- Holds a camera gimbal's rubber dampers in the nose of a quadcopter.
- Datum: the roll axis, midway between two frame plates that are 38 mm apart. Sizes are (sideways, up).
- Each plate is 1.6 mm thick and holds the part by M2.5 x 5 screws at ±24.5 sideways.
- Ten dampers at (±17, ±12.5), (±25.5, ±8) and (±20.5, 0). Each has a 6 mm neck, 2 mm long, behind a 9 mm head that is pulled through.
- The 27.8 mm roll motor passes through the middle and moves a little on the dampers.
- Ahead of the part, by 7.5 mm, a 3 mm thick beam turns with the gimbal. Its straight edges lie 7 mm from the roll axis. This part must stop it at 35 degrees each way.
- Mass on the dampers, with the camera: about 0.27 kg. 1,500 a year.

The damper necks set the web at 2 mm. That is too thin for M2.5 threads in its edge, so four lugs thicken it to 5 mm at the screws. The threads are 4 mm deep, and the screws use 3.4 mm.

The part is milled from 6061 plate, 61 x 38 mm; 1,500 a year do not pay for a casting die. All raised features are on one face, and the edge threads are tapped in a jig.

A 31 mm bore leaves 1.6 mm round the motor for movement on the dampers.

For the stop, two 2 mm holes take slotted spring pins that reach forward to the beam. They sit 9.9 mm to each side and 16.7 mm below the axis. At 35 degrees, 16.7 cos 35 - 9.9 sin 35 = 8 mm, which is the beam's 7 mm plus the pin's radius. Bosses of 4.4 mm give the pins 5 mm of grip instead of 2.

CAD program (FreeCAD, mm):

```python
"""Frame carrier. Stands between the frame plates; lying flat, its front face on z = 0."""

import FreeCAD as App
import Part
from FreeCAD import Vector
from math import cos, radians, sin

PITCH = {2: 0.4, 2.5: 0.45, 3: 0.5, 5: 0.8}
DOWEL_D = 2
GAP = 38
BEAM_H = 14
ROLL_STOP = 35
ROLL_PIN_DROP = 16.7
ROLL_PIN_BOSS = 4.4
ROLL_PIN_Y = (ROLL_PIN_DROP * cos(radians(ROLL_STOP)) - (BEAM_H + DOWEL_D) / 2) / sin(radians(ROLL_STOP))
ROLL_PINS = [(side * ROLL_PIN_Y, -ROLL_PIN_DROP) for side in (1, -1)]
WEB_T, LUG_T, LUG_Y, LUG_W, LUG_H = 2, 5, 24.5, 6, 5.5
CARRIER_HALF, CARRIER_BORE = 30, 30
DAMPER_NECK = 6
ORANGE_DAMPERS = [(17, 12.5), (-17, 12.5)]
RED_DAMPERS = [(25.5, 8), (-25.5, 8)]
GREEN_DAMPERS = [(y, -z) for y, z in ORANGE_DAMPERS + RED_DAMPERS] + [(20.5, 0), (-20.5, 0)]
DAMPER_HOLES = ORANGE_DAMPERS + RED_DAMPERS + GREEN_DAMPERS


def facing(at, direction):
    """A place whose z axis points along direction."""
    return App.Placement(Vector(*at), App.Rotation(Vector(0, 0, 1), Vector(*direction)))


def drilled(d, depth):
    """A blind hole down from z = 0, with the drill's point."""
    profile = Part.makePolygon([
        Vector(0, 0, 0),
        Vector(0, 0, -depth - 0.3 * d),
        Vector(d / 2, 0, -depth),
        Vector(d / 2, 0, 0),
        Vector(0, 0, 0),
    ])
    return Part.Face(profile).revolve(Vector(0, 0, 0), Vector(0, 0, 1), 360)


def tap_drill(d, depth):
    """Diameter and depth of the core hole for a thread of this depth."""
    return d - PITCH[d], depth + 2 * PITCH[d]


def tapped(d, depth):
    """A blind metric thread down from z = 0."""
    thread = Part.makeCylinder(d / 2, depth, Vector(0, 0, -depth))
    return thread.fuse(drilled(*tap_drill(d, depth))).removeSplitter()


def rounded_block(x, y, length, width, height, radius):
    """A block on z = 0, centred on x, y, with rounded upright edges."""
    block = Part.makeBox(length, width, height, Vector(x - length / 2, y - width / 2, 0))
    return block.makeFillet(radius, [e for e in block.Edges if e.BoundBox.ZLength > height / 2])


def through_hole(x, y, radius):
    """A cutter through the full thickness."""
    return Part.makeCylinder(radius, LUG_T + 2, Vector(x, y, -1))


LUG_THREAD = 4
LUG_TAPS = [((a * LUG_Y, b * GAP / 2, LUG_T / 2), (0, b, 0)) for a in (1, -1) for b in (1, -1)]

web = rounded_block(0, 0, 2 * CARRIER_HALF + 1, GAP, WEB_T, 2)
lugs = [
    rounded_block(a * LUG_Y, b * (GAP - LUG_H) / 2, LUG_W, LUG_H, LUG_T, 0.5)
    for a in (1, -1) for b in (1, -1)
]
bosses = [Part.makeCylinder(ROLL_PIN_BOSS / 2, LUG_T, Vector(x, y, 0)) for x, y in ROLL_PINS]
carrier = web.multiFuse(lugs + bosses).removeSplitter()

holes = [through_hole(x, y, DOWEL_D / 2) for x, y in ROLL_PINS]
holes.append(through_hole(0, 0, CARRIER_BORE / 2 + 0.5))
holes += [through_hole(x, y, DAMPER_NECK / 2) for x, y in DAMPER_HOLES]
carrier = carrier.cut(holes)

lug_tap = tapped(2.5, LUG_THREAD)
carrier = carrier.cut([lug_tap.transformed(facing(*tap).toMatrix()) for tap in LUG_TAPS])

result = carrier
Part.show(result)
```
